- Fixed half of a direct-drive camera gimbal joint, used for pan, roll and tilt; 1,500 a year. Heights in mm from the seam with the rotor, positive away from it.
- Motor stator: bore 19, outside 32, stack from -9.5 to -1.5.
- Rotor: a 40 cup round the stator; rim at -0.3, floor at -10.8.
- Two 688 bearings (8 × 16 × 5) start at -9.5 and -0.5. A wave spring between them sets 30 N before the upper ring is fixed.
- Circuit board, 33.4 across, underside at 12.5. M2 screws at (0, ±14), which also hold the cover, and at (-9.4, 9.4) and (9.4, -9.4). Cover spigot: 33.9.
- On roll and tilt, the carrying arm bolts on at x = 18, with two M2.5 screws at y = ±5.3, height 10.5. Its wire bundle enters at height 3.5, through a glued nylon bush, 3.55 outside and 3 inside.
- Stop pins, on roll and tilt only: 1.5, radius 10, 81° either side of x. The tab of the shaft's stop washer swings between them on the side away from the arm, out to radius 10.5, at heights 4.8 to 5.6.
- Load: 0.9 kg at 3 g, taken on roll at height -76, where the pan axis runs. Dust.

Everything here depends on one axis, so this is a turned piece in 6061, milled afterwards for wires, screws and flat. A stub of 18.96 mm carries the bonded stator outside and the lower bearing inside, with 1.5 mm of wall between; the upper bearing sits in the body above. A shoulder sets the stator's height, and a 1 mm lip stops the lower bearing.

The two seats differ on purpose. The lower is 15.99 mm, for a press fit. The upper is 16.03 mm, so its ring can slide until the spring has preloaded the pair, and retaining compound then fixes it. The load is 0.9 × 3 × 9.81 = 26.5 N, but on roll it acts 76 mm from the seam, while the bearings' centres, at -7 and 2, are only 9 mm apart. The lower one carries 26.5 × 78 / 9 = 230 N and the upper one 26.5 × 69 / 9 = 203 N. The larger is about 40% of a 688's static rating of some 600 N, so they hold.

Above the seam the body is 40 mm across, like the rotor. A 34 mm recess centres the cover and holds the board on a ledge. The flat at 18 mm takes the arm, and a 3.6 mm hole brings in the wires, which rise through a slot. A second slot opposite passes the stator's leads. The stop-pin holes are drilled in all three, so one part number serves every joint. On pan no arm covers the flat, and its wire hole and two screw holes would stand open to dust; a foil label of 16 × 14 mm, stuck on the middle of the flat, closes all three.

Two thin walls set the places of the slots. The one for the arm's wires is 7 mm long, from x = 9.3 to 16.3, which leaves 1.3 mm of wall round the upper bearing's seat; a slot of 9 mm would reach in to x = 7.3 and break a window of about 3 × 3 mm into that seat, where retaining compound can run out. The one for the stator's leads is centred at x = -13.9, which leaves a web of 0.8 mm, 8 mm high, beside the swinging tab; at x = -13.5, right over the leads, it would leave only 0.4 mm.

The part in OpenSCAD (millimetres):

```openscad
// Joint housing.

$fn = 96;
eps = 0.01;

PITCH = 0.4;  // M2
SEAT_688 = 15.99;
BONDED_688 = 16.03;
JOINT_D = 40;
HOUSING_L = 15;
HOUSING_FLAT = 18;
LEDGE_Z = 12.5;
JOINT_STATOR_Z = -9.5;
JOINT_STACK = 8;
JOINT_SPACER_Z = JOINT_STATOR_Z + 5;
STOP_R = 10;
STOP_ANGLE = 81;
COVER_HOLES = [[0, 14], [0, -14]];
JOINT_BOARD_HOLES = [[-9.4, 9.4], [9.4, -9.4]];
FOOT_HOLES = [[5.3, 10.5], [-5.3, 10.5]];

// Profiles as [diameter, z], from the bottom up
HOUSING_OUTSIDE = [
    [18.2, JOINT_STATOR_Z - 1],
    [18.96, JOINT_STATOR_Z - 0.6],
    [18.96, JOINT_STATOR_Z + JOINT_STACK],
    [21, JOINT_STATOR_Z + JOINT_STACK],
    [21, 0],
    [JOINT_D, 0],
    [JOINT_D, HOUSING_L]
];
HOUSING_INSIDE = [
    [14, JOINT_STATOR_Z - 1],
    [14, JOINT_STATOR_Z],
    [SEAT_688, JOINT_STATOR_Z],
    [SEAT_688, JOINT_SPACER_Z],
    [BONDED_688, JOINT_SPACER_Z + 0.5],
    [BONDED_688, 4.2],
    [16.6, 4.5],
    [22, 4.5],
    [22, LEDGE_Z],
    [34, LEDGE_Z],
    [34, HOUSING_L]
];

STOP_PINS = [for (a = [STOP_ANGLE, -STOP_ANGLE]) STOP_R * [cos(a), sin(a)]];

module turned(outside, inside) {
    reversed = [for (i = [len(inside) - 1 : -1 : 0]) inside[i]];
    rotate_extrude()
        polygon([for (p = concat(outside, reversed)) [p[0] / 2, p[1]]]);
}

module rods(d, start, end, at) {
    for (p = at)
        translate([p[0], p[1], start])
            cylinder(d = d, h = end - start);
}

// Rods along x, placed by [y, z]
module cross_rods(d, start, end, at) {
    rotate([90, 0, 90])
        rods(d, start, end, at);
}

module slot(length, width, start, end, at, angle = 0) {
    translate([at[0], at[1], start])
        rotate(angle)
            linear_extrude(end - start)
                hull()
                    for (side = [-1, 1])
                        translate([side * (length - width) / 2, 0])
                            circle(d = width);
}

// Blind threads; the tap drill goes two pitches further.
module tapped(d, mouth, bottom, at) {
    rods(d, bottom, mouth + eps, at);
    rods(d - PITCH, bottom - 2 * PITCH, mouth + eps, at);
}

difference() {
    turned(HOUSING_OUTSIDE, HOUSING_INSIDE);

    translate([HOUSING_FLAT, -15, -eps])
        cube([25 - HOUSING_FLAT, 30, HOUSING_L + 2 * eps]);

    slot(7, 5, 1.5, HOUSING_L, [12.8, 0]);  // the bus comes up here, outside the bearing's seat
    cross_rods(3.6, 13, 20, [[0, 3.5]]);
    slot(10, 4.2, -0.5, HOUSING_L, [-13.9, 0], 90);  // for the sleeved stator leads; leaves a web of 0.8 beside the tab
    tapped(2, LEDGE_Z, LEDGE_Z - 5.5, concat(COVER_HOLES, JOINT_BOARD_HOLES));
    rods(1.6, 2, 5, STOP_PINS);
    cross_rods(2.5, 8, 20, FOOT_HOLES);  // on pan a foil label closes these and the wire hole
}
```
